On the back of an index finger, a bend-sensing film 6.4 mm wide slides in a fabric channel 13.5 mm wide, and this part is the skin between the finger and both the film and a spacer round it, whose slot is 6.6 mm wide. Measured from its rear end, a cast boot holds the first 14 mm, the film ends at 82 mm and the channel's mouth lies at about 76.5 mm; on the straight finger the channel bends it 5° away from the finger at 34 mm (radius 140 mm, line skewed 45°) and 16° toward it at 63 mm (radius 25 mm, skewed 50° the other way). It must bend to about 11 mm radius, slide up to 39 mm, keep sweat off the film and hardly resist a weak finger; we need 200 a year.

Silicone sheet suits a skin that must bend easily and shut out sweat. At 0.5 mm thick it adds little stiffness beside the polyester film. But bare silicone grips cloth with a friction coefficient near 1, so each newton that presses the two together costs about a newton of pull: a bare part would drag in the channel and load a weak finger. Its face toward the finger therefore has a low-friction silicone topcoat from 14 mm to the tip. Such a coat typically brings the coefficient to about 0.3, and so the pull to about 0.3 N for each newton, and it bends with the sheet. It is sprayed on and cured while the sheet is still flat and alone, so that no heat reaches the film; the boot's 14 mm and the face toward the spacer are masked and stay bare for bonding.

The layer is 10.5 mm wide. That leaves (10.5 - 6.6)/2 = 1.95 mm beside the slot on each side for bonding to the spacer, and 1.5 mm of room to each side of the channel.

It is 84 mm long, so it covers the film's end by 2 mm and stands about 7.5 mm out of the channel when the finger is straight. The two front corners are cut off by 2.5 mm at 45°, because the tip draws back into the channel as the finger bends and must find its way out again.

The blank is cut straight and flat. Both bends roll it flatwise round a cylinder, which stretches nothing in its plane, so it needs no shaped mould.

The part in CadQuery (millimetres):

```python
"""Index backing. The origin is at its front end, at the middle of the spacer's thickness; x points forward and z away from the finger.
The x of the bends counts from 11 mm behind its rear end.
The face toward the finger has a low-friction silicone topcoat, from 14 mm before the rear end to the tip; all else stays bare for bonding."""

import math
import cadquery as cq

STRIP_WIDE, LAYER, STRIP_TIP = 10.5, 0.5, 2.5
LAYERS = {"backing": -LAYER, "border": 0, "cover": LAYER}  # the height of each layer's middle
STRIP_FROM, FINGER_STRIP, THUMB_STRIP = 11, 84, 62  # the laminate starts 14 inside the boot
STRIP_ENDS = {"index": STRIP_FROM + FINGER_STRIP, "middle": STRIP_FROM + FINGER_STRIP, "thumb": STRIP_FROM + THUMB_STRIP}
STRIP_BENDS = {"index": [(45, 45, -5, 140), (74, -50, 16, 25)],
               "middle": [(38, 5, 5, 65), (58.5, -33, 34, 20), (77, 30, -12, 25)],
               "thumb": [(32, 0, -7, 60), (56, 0, 6, 80)]}


def steps(start, end, step):
    count = max(round((end - start) / step), 2)
    return [start + (end - start) * k / count for k in range(count + 1)]


def bent(bends, x, y=0):
    """Where the point x, y of a flat tape lies once it is bent, and how it is turned there. Each bend rolls it round a cylinder, which stretches nothing."""
    point = cq.Location((x, y, 0))
    place = cq.Location()
    for middle, skew, angle, radius in bends:
        long, over = radius * math.radians(abs(angle)), math.copysign(radius, angle)
        start = cq.Location((middle, 0, 0), (0, 0, skew)) * cq.Location((-long / 2, 0, 0))
        share = min(max((start.inverse * point).toTuple()[0][0] / long, 0), 1)
        roll = cq.Location((0, 0, -over), (0, angle * share, 0)) * cq.Location((-long * share, 0, over))
        place = place * start * roll * start.inverse
    return place * point


def ribbon(bends, span, wide, thick, height=0, step=2):
    """One layer of a bent tape, with its middle at that height, in the frame of its front end."""
    end, sections = bent(bends, span[1]).inverse, []
    for x in steps(*span, step):
        across = [end * bent(bends, x, y) for y in steps(-wide / 2, wide / 2, wide / 4)]
        lower, upper = (
            [cq.Vector(*(place * cq.Location((0, 0, height + side * thick / 2))).toTuple()[0]) for place in across]
            for side in (-1, 1)
        )
        faces = [cq.Edge.makeSpline(points, parameters=list(range(len(points)))) for points in (lower, upper[::-1])]
        sections.append(cq.Wire.assembleEdges([
            faces[0],
            cq.Edge.makeLine(lower[-1], upper[-1]),
            faces[1],
            cq.Edge.makeLine(upper[0], lower[0]),
        ]))
    return cq.Workplane(obj=cq.Solid.makeLoft(sections))


digit = "index"
name = "backing"

part = ribbon(STRIP_BENDS[digit], (STRIP_FROM, STRIP_ENDS[digit]), STRIP_WIDE, LAYER, LAYERS[name])
for side in (-1, 1):
    corner = (
        cq.Workplane("XY")
        .polyline([
            (-2 * STRIP_TIP, side * (STRIP_WIDE / 2 + STRIP_TIP)),
            (STRIP_TIP, side * (STRIP_WIDE / 2 - 2 * STRIP_TIP)),
            (STRIP_TIP, side * (STRIP_WIDE / 2 + STRIP_TIP)),
        ])
        .close()
        .extrude(3 * LAYER, both=True)
    )
    part = part.cut(corner)

result = part
```
